The last axis of a robot wrist is driven by a toothed belt. This pulley takes the belt's pull to an 8 mm shaft.

Datum: the outer face of the shaft's ball bearing.
- The bearing's inner ring is 10.6 mm across. The part around it, up to 52 mm across, is flush with the datum or behind it and turns at another speed.
- The shaft ends at 11 mm. It has a flat 3.5 mm from its axis, from 2 mm to the end.
- Belt: S3M, 6 mm wide, centred 6 mm from the datum. The motor's pulley has 34 teeth; the reduction is 1.47.
- The belt must not climb off, though the shafts roll upright in use.
- A loose side ring is available: bore 36.1 mm, 52 mm across, 1.5 mm thick.
- A cover stands at 15 mm.
- Peak torque here 0.94 N m, about 3,100 rpm. 400 a year.

A reduction of 1.47 from 34 teeth gives 50 teeth, 47 mm across. The belt pulls only 0.94/0.0239 ≈ 39 N, so aluminium 6061 is strong enough and keeps the inertia low.

The belt needs a flange on both sides. Two solid flanges would shut the cutter out of the tooth ends, so I turn one with the pulley and leave the other end open for milling the grooves. The loose ring then goes onto a 36 mm seat, and a thin lip is rolled over it. The faces stand 7.5 mm apart, which leaves the 6 mm belt some play.

The hub is 10.4 mm across and 1 mm high. It touches the bearing's inner ring alone and keeps the pulley off the part beside it. An M4 set screw passes through the teeth onto the shaft's flat. At 12 mm long, the pulley stays 3 mm from the cover.

CAD program (build123d, mm):

```python
"""J6 pulley."""

import math
from typing import NamedTuple
from build123d import *

LEAD_IN = 0.5  # chamfer at the mouth of every seat
C = -LEAD_IN  # the same chamfer, as a corner of a profile
PITCH = {3: 0.5, 4: 0.7, 5: 0.8, 6: 1, 8: 1.25, 10: 1.5, 12: 1.75, 16: 2, 22: 1, 36: 1.5}
DRILL_POINT = 0.18  # height of a 140 degree point, in diameters


def frame(u0, u1, v0, v1, radius=0):
    return [(u0, v0, radius), (u1, v0, radius), (u1, v1, radius), (u0, v1, radius)]


class Via(NamedTuple):
    """Between two corners of an outline: the side is an arc through this point."""

    u: float
    v: float


def outline(corners):
    """A sketch through corners (u, v, edge): a positive edge is a radius, a negative one a chamfer."""
    ends = [(k, c) for k, c in enumerate(corners) if not isinstance(c, Via)]
    with BuildSketch() as sketch:
        with BuildLine():
            for (k, a), (_, b) in zip(ends, ends[1:] + ends[:1]):
                via = corners[(k + 1) % len(corners)]
                if isinstance(via, Via):
                    ThreePointArc(a[:2], tuple(via), b[:2])
                else:
                    Line(a[:2], b[:2])
        make_face()
        for _, (u, v, *edge) in ends:
            if edge and edge[0]:
                corner = sketch.vertices().sort_by_distance((u, v, 0))[0]
                (fillet if edge[0] > 0 else chamfer)(corner, abs(edge[0]))
    return sketch.sketch


class Side(NamedTuple):
    """A face of a piece: its sketch plane, and whether it looks along that plane's normal (1) or against it (-1)."""

    plane: Plane
    way: int

    @property
    def normal(self):
        return self.plane.z_dir * self.way

    def at(self, u=0, v=0, lift=0):
        return Location(Plane(self.plane.from_local_coords((u, v, lift * self.way)), self.plane.x_dir, self.normal))


def left(y):
    return Side(Plane.XZ.offset(-y), -1)


def turned(profile, axis="Z", centre=(0, 0)):
    """A profile of (radius, place along the axis) revolved about an axis through centre."""
    plane, line, origin = {"X": (Plane.YX, Axis.X, (0, *centre)), "Y": (Plane.XY, Axis.Y, (centre[0], 0, centre[1])), "Z": (Plane.XZ, Axis.Z, (*centre, 0))}[axis]
    with BuildPart() as body:
        revolve(plane.location * outline(profile), axis=line)
    return Pos(origin) * body.part


def tube(outer, inner, start, end, axis="Z", centre=(0, 0)):
    return turned(frame(inner / 2, outer / 2, start, end), axis, centre)


class Holes(NamedTuple):
    """Like holes in a side. thread: tapped so deep, and d is the thread's size. sink: a counterbore (d, depth)."""

    side: Side
    spots: list
    d: float
    depth: float
    thread: float = 0
    sink: tuple = ()
    reamed: bool = False

    @property
    def core(self):
        return round(self.d - PITCH[self.d], 1) if self.thread else self.d

    def seats(self, lift=0):
        return [self.side.at(*spot, lift - (self.sink[1] if self.sink else 0)) for spot in self.spots]

    def cutters(self):
        steps = [s for s in (self.sink, (self.d, self.thread) if self.thread else (), (self.core, self.depth)) if s]
        levels = [0.5, *(-depth for _, depth in steps)]
        wall = [(d / 2, z) for k, (d, _) in enumerate(steps) for z in levels[k : k + 2]]
        tool = turned([(0, levels[0]), *wall, (0, -self.depth - (DRILL_POINT * self.core if self.core <= 25 else 0))])
        return [self.side.at(*spot) * tool for spot in self.spots]


def tapped(side, spots, size, thread):
    return Holes(side, spots, size, thread + math.ceil(2.5 * PITCH[size]), thread)


def machine(features):
    """Cuts named features from the piece that is being built."""
    for feature in features.values():
        add(feature.cutters(), mode=Mode.SUBTRACT)


BELT_PITCH = 3
GROOVE_D = 2
GROOVE_DEPTH = 1.3
J6_TEETH = 50
J6_PULLEY_L = 12
PULLEY_FACE, PULLEY_RIM, PULLEY_FLANGE_T, PULLEY_FLARE, PULLEY_SEAT = 7.5, 2.5, 1.5, 0.3, 36
PULLEY_LIP = 1
PULLEY_LIP_T = 0.5
J6_SHAFT_D = 8


def pulley_r(teeth):
    return teeth * BELT_PITCH / math.pi / 2 - 0.38


def pulley_flange(teeth, face, way):
    """The corners of a flange that stands on that side of the teeth, from its back to its face."""
    r = pulley_r(teeth)
    return [(r + PULLEY_RIM, face + way * PULLEY_FLANGE_T), (r + PULLEY_RIM, face + way * PULLEY_FLARE), (r + 0.5, face)]


def pulley_teeth(length):
    end = length - PULLEY_LIP_T - PULLEY_FLANGE_T
    return end - PULLEY_FACE, end


def pulley_outside(teeth, length):
    """The corners of a driven pulley from its own flange, over the teeth, to the end of the ring's seat."""
    start, end = pulley_teeth(length)
    return [*pulley_flange(teeth, start, -1), (pulley_r(teeth), start), (pulley_r(teeth), end), (PULLEY_SEAT / 2, end), (PULLEY_SEAT / 2, length)]


def pulley_lip(length):
    """The lip as rolled over the loose ring. It is turned upright, within the seat's diameter, so that the ring can pass."""
    return tube(PULLEY_SEAT + 2 * PULLEY_LIP, PULLEY_SEAT, length - PULLEY_LIP_T, length)


def pulley_grooves(teeth, start, end):
    with BuildPart() as grooves:
        with BuildSketch(Plane.XY.offset(start)):
            with PolarLocations(pulley_r(teeth) - GROOVE_DEPTH + GROOVE_D, teeth):
                SlotCenterToCenter(GROOVE_D, GROOVE_D)
        extrude(amount=end - start)
    return grooves.part


J6_PULLEY_TEETH = pulley_teeth(J6_PULLEY_L)
J6_PULLEY_PROFILE = [(J6_SHAFT_D / 2, 0), (5.2, 0), (5.2, J6_PULLEY_TEETH[0] - PULLEY_FLANGE_T), *pulley_outside(J6_TEETH, J6_PULLEY_L), (J6_SHAFT_D / 2, J6_PULLEY_L, C)]
J6_PULLEY_FEATURES = {"Set screw": tapped(left(pulley_r(J6_TEETH)), [(0, 6.5)], 4, 21.5)}


def lift(height):
    return Pos(0, 0, height)


with BuildPart() as pulley:
    add(turned(J6_PULLEY_PROFILE))
    add(pulley_lip(J6_PULLEY_L))
    add(pulley_grooves(J6_TEETH, *J6_PULLEY_TEETH), mode=Mode.SUBTRACT)
    machine(J6_PULLEY_FEATURES)

result = pulley.part
```
